This cover closes the chassis of a self-driving pallet wrapper. Datum: the floor under the rear axle, x forward.

- It covers batteries up to 314 mm high, and a plate of electrics at x = 72 that is 535 high and reaches 304 mm from the middle.
- Rear wheels: 300 mm across, centred 150 high, from 278 to 341 mm out.
- A mast rises between plates 238 mm apart over their outer faces, which end at x = 76. The heads of the mast's bolts stand outside them, up to 130 mm from the middle.
- It tips forward about a hinge inside the nose, at x = 662, 294 high. Supports stand at x = 260, 335 high.
- A steering arm swings under the nose. With its bolts and latch it reaches 256 high.
- Room: x from -225 to 690, and 375 mm to each side.
- The electrics need air; splashes from above are rare.
- 500 a year.

A shell 900 mm long at 500 a year suits vacuum forming: the tool has one side and costs far less than an injection mould. ABS forms well and needs no paint. The wall is 3 mm, and the flanks lean in by 3 degrees so that the shell leaves its tool.

All openings are routed afterwards:

- The mast's slot is 268 mm wide, 15 mm clear of the plates and 4 mm clear of the bolt heads on each side. It runs out through the tail, so the hood can tip forward past the mast.
- The wheel arches have a 166 mm radius, 16 mm more than the wheels.
- A notch under the nose runs from 120 to 290 mm to the left, up to 306. The steering arm does not need it, since it passes 14 mm below the 270 mm rim. Leave the notch out, which saves a cut.
- A vent in each shoulder lets warm air out.

The rim lies 270 mm up in front and 170 behind the wheels. A 6 mm step along the flanks stiffens them. Two fins rise beside the mast.

The model, in CadQuery:

```python
"""Hood."""

from math import cos, hypot, radians, sin, sqrt, tan
import cadquery as cq

WHEEL_R = 150

HOOD_RIM, HOOD_TAIL_RIM, HOOD_WALL, HOOD_DRAFT, HOOD_HALF = 270, 170, 3, 3, 358
HOOD_DECK, HOOD_SLOPE = (75, 626), 10.5  # a point (x, z) of the flat deck between the fins, and its fall toward the nose
HOOD_SLOT = (80, 134, 16)  # front edge, half width and corner radius of the opening for the mast
HOOD_ARCH, HOOD_BLEND, HOOD_LEDGE = 166, 7, (6, 6)  # the ledge along the belt: its width and rise
HOOD_NOTCH = (120, 290, 306, 12)  # under the nose, on the left: from, to, top, corner radius
HOOD_VENT, HOOD_VENT_R = [(-62, 232), (52, 230), (-22, 268)], 4  # on each shoulder, seen from above
HOOD_RIBS = [  # from the nose to the tail: rim (x, y), belt height, shoulder, foot of the fin, crest of the fin, edge of the deck (x, y)
    ((686, 0), 385, (624, 0, 478), (506, 0, 541), (468, 0, 566), (428, 0)),
    ((681, 105), 385, (612, 90, 474), (500, 58, 540), (464, 47, 566), (424, 37)),
    ((666, 203), 386, (582, 174, 469), (480, 114, 538), (448, 92, 568), (412, 73)),
    ((636, 279), 388, (536, 243, 470), (443, 160, 541), (418, 128, 573), (388, 102)),
    ((578, 327), 391, (476, 289, 484), (392, 190, 549), (373, 153, 582), (351, 123)),
    ((490, 349), 396, (402, 310, 510), (327, 206, 561), (317, 166, 597), (303, 135)),
    ((380, 357), 402, (311, 317, 540), (251, 212, 576), (245, 172, 617), (239, 140)),
    ((260, HOOD_HALF), 409, (206, 319, 566), (166, 215, 591), (164, 174, 639), (162, 142)),
    ((140, HOOD_HALF), 416, (100, 320, 584), (82, 216, 602), (82, 175, 660), (82, 142)),
    ((20, HOOD_HALF), 422, (4, 320, 594), (2, 216, 609), (2, 175, 679), (2, 142)),
    ((-80, 356), 427, (-68, 318, 598), (-66, 216, 613), (-66, 175, 694), (-56, 141)),
    ((-152, 339), 430, (-122, 301, 599), (-114, 210, 615), (-108, 170, 704), (-84, 134)),
    ((-197, 288), 432, (-158, 253, 599), (-145, 184, 616), (-130, 151, 707), (-98, 118)),
    ((-212, 200), 433, (-171, 175, 599), (-156, 130, 617), (-137, 108, 707), (-103, 84)),
    ((-214, 100), 433, (-173, 88, 599), (-158, 66, 617), (-138, 54, 707), (-104, 42)),
    ((-214, 0), 433, (-173, 0, 599), (-158, 0, 617), (-138, 0, 707), (-104, 0)),
]


def bezier(points, t):
    while len(points) > 1:
        points = [a + (b - a) * t for a, b in zip(points, points[1:])]
    return points[0]


def closed_curve(points):
    return cq.Edge.makeSpline(points, periodic=True, parameters=list(range(len(points) + 1)))


def toward(corner, other, far=HOOD_BLEND):
    return corner + (other - corner).normalized() * far


def hood_bands():
    """The outer skin as rings of points, in bands: skirt, flank and fin, the two blends of the ledge above the skirt, and the blend at the fin's root."""
    deck = lambda x: HOOD_DECK[1] - (x - HOOD_DECK[0]) * tan(radians(HOOD_SLOPE))
    ribs = [(row, 1) for row in HOOD_RIBS[::-1]] + [(row, -1) for row in HOOD_RIBS[1:-1]]
    rim = closed_curve([cq.Vector(row[0][0], side * row[0][1], HOOD_RIM) for row, side in ribs])
    up = cq.Vector(0, 0, 1)
    skirt, belt_line, ledge, flank, fin_root, fin = [], [], [], [], [], []
    for k, ((foot, belt, *upper, edge), side) in enumerate(ribs):
        foot = cq.Vector(foot[0], side * foot[1], HOOD_RIM)
        inward, half = rim.tangentAt(k, mode="parameter").cross(up), hypot(*HOOD_LEDGE) / 2
        lean = up + inward * tan(radians(HOOD_DRAFT))
        shoulder, valley, crest = (cq.Vector(x, side * y, z) for x, y, z in upper)
        belt, edge = foot + lean * (belt - HOOD_RIM), cq.Vector(edge[0], side * edge[1], deck(edge[0]))
        step = belt + inward * HOOD_LEDGE[0] + up * HOOD_LEDGE[1]
        skirt.append([foot + lean * (HOOD_TAIL_RIM - 20 - HOOD_RIM), toward(belt, foot, half)])
        belt_line.append([bezier([toward(belt, foot, half), belt, toward(belt, step, half)], j / 3) for j in range(4)])
        ledge.append([bezier([toward(belt, step, half), step, toward(step, shoulder, half)], j / 3) for j in range(4)])
        flank.append([bezier([toward(step, shoulder, half), shoulder, shoulder, toward(valley, shoulder)], j / 9) for j in range(10)])
        fin_root.append([bezier([toward(valley, shoulder), valley, toward(valley, crest)], j / 3) for j in range(4)])
        fin.append([bezier([toward(valley, crest), crest, crest, edge], j / 9) for j in range(10)])
    curves = [[closed_curve(list(ring)) for ring in zip(*band)] for band in (skirt, belt_line, ledge, flank, fin_root, fin)]
    return [[[curve.positionAt(k / 2, mode="parameter") for k in range(2 * len(ribs))] for curve in band] for band in curves]


def along(band, j, k):
    """The direction up the skin at point k of ring j."""
    if len(band) == 2:
        return band[1][k] - band[0][k]
    if j == 0:
        return band[1][k] * 4 - band[0][k] * 3 - band[2][k]
    if j == len(band) - 1:
        return band[j][k] * 3 - band[j - 1][k] * 4 + band[j - 2][k]
    return band[j + 1][k] - band[j - 1][k]


def loft_face(wires):
    """The side face of a loft, without its flat ends."""
    return next(face for face in cq.Solid.makeLoft(wires).Faces() if face.geomType() != "PLANE")


def hood_skin(depth=0.0):
    """The hood as one solid, with its skin moved in by depth."""
    bands, normals = hood_bands(), []
    for band in bands:
        normals.append([[along(band, j, k).cross(ring[(k + 1) % len(ring)] - ring[k - 1]).normalized() for k in range(len(ring))] for j, ring in enumerate(band)])
    normals.append([[cq.Vector(sin(radians(HOOD_SLOPE)), 0, cos(radians(HOOD_SLOPE)))] * len(bands[0][0])])
    for lower, upper in zip(normals, normals[1:]):
        lower[-1] = upper[0] = [(a + b) * (1 / (1 + a.dot(b))) for a, b in zip(lower[-1], upper[0])]
    normals[0][0] = [cq.Vector(n.x, n.y, 0) * (1 / (1 - n.z**2)) for n in normals[0][0]]
    wires = [
        [cq.Wire.assembleEdges([closed_curve([p - n * depth for p, n in zip(ring, ways)])]) for ring, ways in zip(band, band_ways)]
        for band, band_ways in zip(bands, normals)
    ]
    faces = [loft_face(band[j : j + 4]) for band in wires for j in range(0, len(band) - 1, 3)]
    caps = [cq.Face.makeFromWires(wires[0][0]), cq.Face.makeFromWires(wires[-1][-1])]
    return cq.Solid.makeSolid(cq.Shell.makeShell(faces + caps)).fix()


def hood_rim_line():
    """The lower edge, seen from the side: level from the nose, arched over the wheel, and lower behind it."""
    front, back = (sqrt(HOOD_ARCH**2 - (z - WHEEL_R) ** 2) for z in (HOOD_RIM, HOOD_TAIL_RIM))
    return [(front, HOOD_RIM), (0, WHEEL_R + HOOD_ARCH), (-back, HOOD_TAIL_RIM)]


arch = hood_rim_line()
below_rim = (
    cq.Workplane("XZ")
    .polyline([arch[2], (-300, HOOD_TAIL_RIM), (-300, 0), (800, 0), (800, HOOD_RIM), arch[0]])
    .threePointArc(arch[1], arch[2])
    .close()
    .extrude(400, both=True)
)

slot_front, slot_half, slot_radius = HOOD_SLOT
slot = (
    cq.Workplane("XY")
    .box(slot_front + 400, 2 * slot_half, 800, centered=(False, True, False))
    .edges("|Z")
    .fillet(slot_radius)
    .translate((-400, 0, 0))
)

inner, outer, top, radius = HOOD_NOTCH
notch = (
    cq.Workplane("XY")
    .box(300, outer - inner, top, centered=False)
    .edges("|X and >Z")
    .fillet(radius)
    .translate((500, inner, 0))
)

hood = cq.Workplane(obj=hood_skin()).cut(cq.Workplane(obj=hood_skin(HOOD_WALL)))
hood = hood.cut(below_rim).cut(slot).cut(notch)
for side in (-1, 1):
    vent = (
        cq.Workplane("XY", origin=(0, 0, 500))
        .polyline([(x, side * y) for x, y in HOOD_VENT])
        .close()
        .extrude(300)
        .edges("|Z")
        .fillet(HOOD_VENT_R)
    )
    hood = hood.cut(vent)

result = hood
```
